- Job: joins one joint of an underwater arm to the next, whose axis lies crosswise. Dry inside, 3 MPa of sea outside.
- Datum: the foot's axis is z, from the lower edge of its clamping ring.
- Foot: takes a 30 mm sealed spigot up to z = 12.8, with a shoulder at 9.4, and the ring's M36 × 0.75 thread from 5.2 to 8. The spigot has eight 3 mm dowel holes at 11.7 mm radius, for setting in 45° steps.
- Next joint: axis along y through x = 20, z = 33. Its hollow shaft ends in a 29 mm flange that seats at y = −14, with six M2 screws and two 2.5 mm dowels at 11.4 mm radius.
- That joint's housing, 18.5 mm in radius with its face at y = −12.5, turns 200° beside this part.
- Six loose wires, 1.8 mm as a bundle, pass from shaft to foot.
- Torque: 12 N m at peak.
- 600 a year.

A single cheek beside the housing carries the shaft, on a round foot. I mill both in one piece from 6061-T6 billet, so no seam needs sealing. The cheek is 6.7 mm thick and stands 0.3 mm off the housing's face. A scoop of 19 mm radius clears the barrel by 0.5 mm. The flange sits in a 1.2 mm recess.

Two pressed dowels in the foot, 90° apart, fit the spigot's holes at every 45° step.

The wires need a bent path inside solid metal. Two 3.3 mm holes meet at a knee: one drilled in from the cheek's rim, one from the foot, where a pocket opens the knee for deburring. The rim's mouth is widened to 3.5 mm for a plug, pressed in wet with epoxy to keep the sea out. Under the shaft a 9 mm well leaves 1.2 mm of skin; 3 MPa bends it to 0.75 × 3 × 4.5² / 1.2² = 32 MPa.

The model, in build123d:

```python
"""Knuckle."""

import math
from build123d import *

def sin(degrees):
    return math.sin(math.radians(degrees))


def cos(degrees):
    return math.cos(math.radians(degrees))


def polar(radius, degrees, centre=(0, 0)):
    return centre[0] + radius * cos(degrees), centre[1] + radius * sin(degrees)


def broken(section):
    """The section's corners as (radius, z), with its chamfers cut."""
    plain, corners = [(p[0] / 2, p[1]) for p in section], []
    for k, point in enumerate(section):
        here = plain[k]
        for other in (plain[k - 1], plain[(k + 1) % len(plain)]) if len(point) > 2 else ():
            share = point[2] / math.dist(here, other)
            corners.append(tuple(a + share * (b - a) for a, b in zip(here, other)))
        if len(point) == 2:
            corners.append(here)
    return corners


OFFSET, RISE = 20, 33  # the cheek's axis: sideways from the foot's axis, and up from the clamping ring's lower edge
BODY_D = 39
TUBE_D = 36
BODY_R = BODY_D / 2
BARREL_R = 18.5  # bend housing's barrel and knuckle's cheek
SWING_R = 19  # room for either to turn in the other
CHEEK_IN = 12.8  # from the foot's axis to the cheek's inner face, beside the housing
PITCH = {1.6: 0.35, 2: 0.4, 2.5: 0.45, 3: 0.5, 4: 0.7, 6: 1}
FINE = 0.75  # pitch of the hull's threads
REAM_PAST = 0.8  # a reamed blind hole is drilled this much deeper
TIGHT = 0.02  # a hole's undersize where a dowel or a ring is pressed in
FLANGE_D, FLANGE_Z, FLANGE_R = 29, (11.5, 14), 11.4  # flange, screws and dowels are bedded in jointing compound on an anodised seat, which keeps the sea out from between steel and aluminium
FLANGE_SINK = FLANGE_Z[1] - CHEEK_IN
FLANGE_SCREWS = [polar(FLANGE_R, 30 + 60 * k) for k in range(6)]  # the wires leave along +x, between two of them
DOWEL_ANGLES = (60, 240)
FLANGE_DOWELS = [polar(FLANGE_R, angle) for angle in DOWEL_ANGLES]
FLANGE_TAP = 4
FLANGE_DOWEL = (2.5, 6)
FLANGE_DOWEL_DEPTH = 3.6
SLOPE_NORMAL, BACK_NORMAL, RIDGE_R, FOOT_Z = 140, 236, 4.5, 4.15
CHEEK_EDGE, CHEEK_BLEND, CHEEK_RUNOUT = 1.5, 2, 8  # the cheek's round edge runs out in the blend between its underside and the foot
SPIGOT_D = 30
SHOULDER_Z = 9.4
FOOT_DEPTH = 13
FOOT_THREAD = 8.2
FOOT_BORE = [(0, FOOT_Z), (TUBE_D, FOOT_Z), (TUBE_D, FOOT_THREAD), (TUBE_D - FINE, FOOT_THREAD), (TUBE_D - FINE, SHOULDER_Z), (SPIGOT_D, SHOULDER_Z, 0.4), (SPIGOT_D, FOOT_DEPTH), (0, FOOT_DEPTH)]
CLOCK_R = 11.7
CLOCK_DOWEL = (3, 8)
CLOCK_DEPTH = 4.1
CLOCK_DOWELS = [polar(CLOCK_R, a) for a in (135, 225)]
WIRE_D, WIRE_PLANE, WIRE_ANGLE, WIRE_RUN, WIRE_AIM = 3.3, 16.65, 222, 22.5, (-2, 0, 4)  # drilled way from the cheek's axis to the foot
WIRE_WELL, WIRE_POCKET = (9, 18.3), ((1, -10.5), 7, 17.5)  # the pocket in the foot opens the way's knee to the eye and the deburring tool: far end, width, floor
WIRE_SPOT = (4.5, 20)  # the way from the foot starts on a spot face in that pocket's end: diameter, depth
PLUG, PLUG_SINK = (3.5, 4), 0.2
DOWN = (Align.CENTER, Align.CENTER, Align.MAX)
CHEEK = Pos(OFFSET, 0, RISE) * Rot(90, 0, 0)  # a knuckle's cheek axis, in the knuckle
WIRE_KNEE = (CHEEK * Pos(*polar(WIRE_RUN, WIRE_ANGLE), WIRE_PLANE)).position
WIRE_MOUTH = Plane((CHEEK * Pos(*polar(-BARREL_R, WIRE_ANGLE), WIRE_PLANE)).position, z_dir=(-cos(WIRE_ANGLE), 0, -sin(WIRE_ANGLE)))
WIRE_FOOT, WIRE_RISE = Plane(WIRE_AIM, z_dir=Vector(WIRE_AIM) - WIRE_KNEE), (WIRE_KNEE - Vector(WIRE_AIM)).length


def turned(section, plane=Plane.XY):
    """A section revolved about the plane's z."""
    with BuildPart() as body:
        with BuildSketch(Plane(plane.origin, x_dir=plane.x_dir, z_dir=-plane.y_dir)):
            Polygon(*broken(section), align=None)
        revolve(axis=Axis(plane.origin, plane.z_dir))
    return body.part


def bore(d, depth):
    Cylinder(d / 2, depth, align=DOWN, mode=Mode.SUBTRACT)


def drilled(d, depth):
    bore(d, depth)
    with Locations((0, 0, -depth)):
        Cone(0, d / 2, 0.3 * d, align=DOWN, mode=Mode.SUBTRACT)


def core_depth(size, depth):
    return depth + 1.5 * PITCH[size] + 0.05


def tapped(size, depth):
    bore(size, depth)
    bore(size - PITCH[size], core_depth(size, depth))


def reamed(d, depth, under=0):
    bore(d - under, depth)
    bore(d - 0.2, depth + REAM_PAST)


def below(z):
    """A plane at z that looks down; its y runs the other way."""
    return Plane((0, 0, z), x_dir=(1, 0, 0), z_dir=(0, 0, -1))


def flipped(points):
    return [(x, -y) for x, y in points]


def flange_holes():
    """Tapped and reamed holes for an output shaft's flange, under the current plane."""
    with Locations(*flipped(FLANGE_SCREWS)):
        tapped(2, FLANGE_TAP)
    with Locations(*flipped(FLANGE_DOWELS)):
        reamed(FLANGE_DOWEL[0], FLANGE_DOWEL_DEPTH, TIGHT)


axis = (OFFSET, RISE)
touch, back = polar(BARREL_R, SLOPE_NORMAL, axis), polar(SWING_R, BACK_NORMAL, axis)
toe = polar((touch[1] - 1) / cos(180 - SLOPE_NORMAL), SLOPE_NORMAL + 90, touch)
under, between = RISE - BARREL_R, BACK_NORMAL - SLOPE_NORMAL
ridge = polar((BARREL_R - RIDGE_R + 0.03 - (SWING_R + RIDGE_R) * cos(between)) / sin(between), BACK_NORMAL - 90, polar(RIDGE_R, BACK_NORMAL, back))
with BuildPart() as knuckle:
    with BuildSketch(Plane.XY.offset(FOOT_Z)):
        Circle(BODY_R)
        Rectangle(OFFSET + BODY_R, BODY_D, align=(Align.MIN, Align.CENTER))
    extrude(amount=RISE + BODY_R)
    with BuildSketch(Plane.XZ):
        with Locations(axis):
            Circle(BARREL_R)
        Polygon(toe, (CHEEK_RUNOUT, toe[1]), (CHEEK_RUNOUT, under), (OFFSET, under), axis, touch, align=None)
    extrude(amount=BODY_D, both=True, mode=Mode.INTERSECT)
    fillet(knuckle.edges().filter_by(GeomType.ELLIPSE).sort_by(SortBy.LENGTH)[-1], CHEEK_EDGE)  # runs on round the cheek
    with Locations((0, 0, FOOT_Z)):
        Box(BODY_D, BODY_D, under - FOOT_Z, align=(Align.MIN, Align.CENTER, Align.MIN))
    for side, top in ((-BODY_D, under), (-CHEEK_IN, 2 * RISE)):  # the foot is round but for the cheek
        with BuildSketch():
            with Locations((0, side)):
                Rectangle(2 * BODY_D, 2 * BODY_D, align=Align.MIN)
            Circle(BODY_R, mode=Mode.SUBTRACT)
        extrude(amount=top, mode=Mode.SUBTRACT)
    with BuildPart():
        with BuildSketch(Plane.XZ):
            with Locations((BODY_R, under)):
                Rectangle(2 * CHEEK_BLEND, 2 * CHEEK_BLEND)
            with Locations((BODY_R + CHEEK_BLEND, under - CHEEK_BLEND)):
                Circle(CHEEK_BLEND, mode=Mode.SUBTRACT)
        revolve(axis=Axis.Z, revolution_arc=-90)
        with Locations((0, -BODY_R, 0)):
            Box(BODY_D, BODY_R - CHEEK_IN, RISE, align=Align.MIN, mode=Mode.INTERSECT)
    with BuildSketch(Plane.XZ.offset(CHEEK_IN)):
        with Locations(axis):
            Circle(SWING_R)
        Polygon(back, axis, (OFFSET, 2 * RISE), polar(BODY_R, SLOPE_NORMAL, ridge), ridge, polar(-RIDGE_R, BACK_NORMAL, ridge), align=None)
        with Locations(ridge):
            Circle(RIDGE_R, mode=Mode.SUBTRACT)
    extrude(amount=-BODY_D, mode=Mode.SUBTRACT)
    add(turned(FOOT_BORE), mode=Mode.SUBTRACT)
    with Locations(below(FOOT_DEPTH)), Locations(*flipped(CLOCK_DOWELS)):
        reamed(CLOCK_DOWEL[0], CLOCK_DEPTH, TIGHT)
    with BuildSketch(Plane.XY.offset(FOOT_DEPTH)):
        end, width, floor = WIRE_POCKET
        SlotCenterPoint(Vector(end) / 2, end, width)
    extrude(amount=floor - FOOT_DEPTH, mode=Mode.SUBTRACT)
    with Locations(CHEEK * Rot(0, 0, WIRE_ANGLE) * below(CHEEK_IN).location):
        bore(FLANGE_D, FLANGE_SINK)
        bore(WIRE_WELL[0], WIRE_WELL[1] - CHEEK_IN)
        with Locations((0, 0, -FLANGE_SINK)):
            flange_holes()
    with Locations(WIRE_MOUTH):
        drilled(WIRE_D, BARREL_R + WIRE_RUN)
        bore(PLUG[0], PLUG_SINK + PLUG[1])
    with Locations(WIRE_FOOT):
        bore(*WIRE_SPOT)
        drilled(WIRE_D, WIRE_RISE)

result = knuckle.part
```
